A spring balancer's rod ends in an eye with a greased spherical roller bearing. The open side of that eye needs closing.

Datum: the eye's machined face, 114 mm across.
- Bearing: 85 mm outside; its outer ring lies 5.5 mm below the face and must not wander outward.
- At the mouth of the bore there is a recess, 90 mm across and 1.6 deep, for an O-ring 85 × 2.
- Two M5 threads on a 101 mm circle, opposite each other.
- A 55 mm spacer turns in the middle. A shaft seal 55 × 72 × 8 must be held round it.
- The next part, which turns with the spacer, stands 11 mm outside the face.
- The rod's pull passes through the bearing, not through this part.
- Water and die spray outside. 1,000 a year.

One ring can do three jobs: hold the bearing, carry the seal and squeeze the O-ring. A spigot 5.5 long reaches exactly to the bearing's outer ring. At 84.94 across it slides into the 85 bore and centres the seal on the spacer. It also forms the inner wall of the O-ring's recess.

The 72 bore runs straight through. The ring is 9.5 long in all, so the 8 mm seal sits flush outside with 1.5 to spare behind it. Round the seal 6.5 mm of steel remains, enough to press the seal in without swelling the spigot. A sharp outer edge on the bore would shave the seal's rubber jacket, so that edge has a lead-in chamfer, 1 long at 20 degrees to the axis. The straight bore still grips 7 of the seal's 8 mm.

The flange is 114 across, like the eye's face, and 4 thick. With low screw heads it stays inside the 11 mm gap. All diameters are turned from C45, two 5.5 holes are drilled in a jig, and the part is painted on the outside only. The spigot has just 0.03 a side to spare, so it, the 72 bore and the flange's inner face are masked.

CAD program (CadQuery, mm):

```python
"""Eye cover."""

import math
import cadquery as cq

SLIP = 0.06
CLEAR = {4: 4.5, 5: 5.5, 6: 6.6, 8: 9, 10: 11, 12: 13.5, 16: 17.5, 24: 25}

B22209_OUTSIDE, B22209_WIDTH = 85, 23
EYE_FACE = -17
EYE_SCREWS = 101, 2, 45  # bolt circle diameter, count, start angle
SEAL_LEAD = 1  # length of the 20 degree cone that leads the shaft seal into its bore
EYE_COVER = [
    (36, EYE_FACE + B22209_WIDTH / 2),
    (42, EYE_FACE + B22209_WIDTH / 2),
    ((B22209_OUTSIDE - SLIP) / 2, -5),
    ((B22209_OUTSIDE - SLIP) / 2, 0),
    (57, 0),
    (57, 3.5),
    (56.5, 4),
    (36 + SEAL_LEAD * math.tan(math.radians(20)), 4),
    (36, 4 - SEAL_LEAD),
]

diameter, count, start = EYE_SCREWS

cover = cq.Workplane("XZ").polyline(EYE_COVER).close().revolve(360, (0, 0), (0, 1))

# screw holes
result = (
    cover.faces(">Z")
    .workplane(origin=(0, 0, 0))
    .polarArray(diameter / 2, start, 360, count)
    .hole(CLEAR[5])
)
```
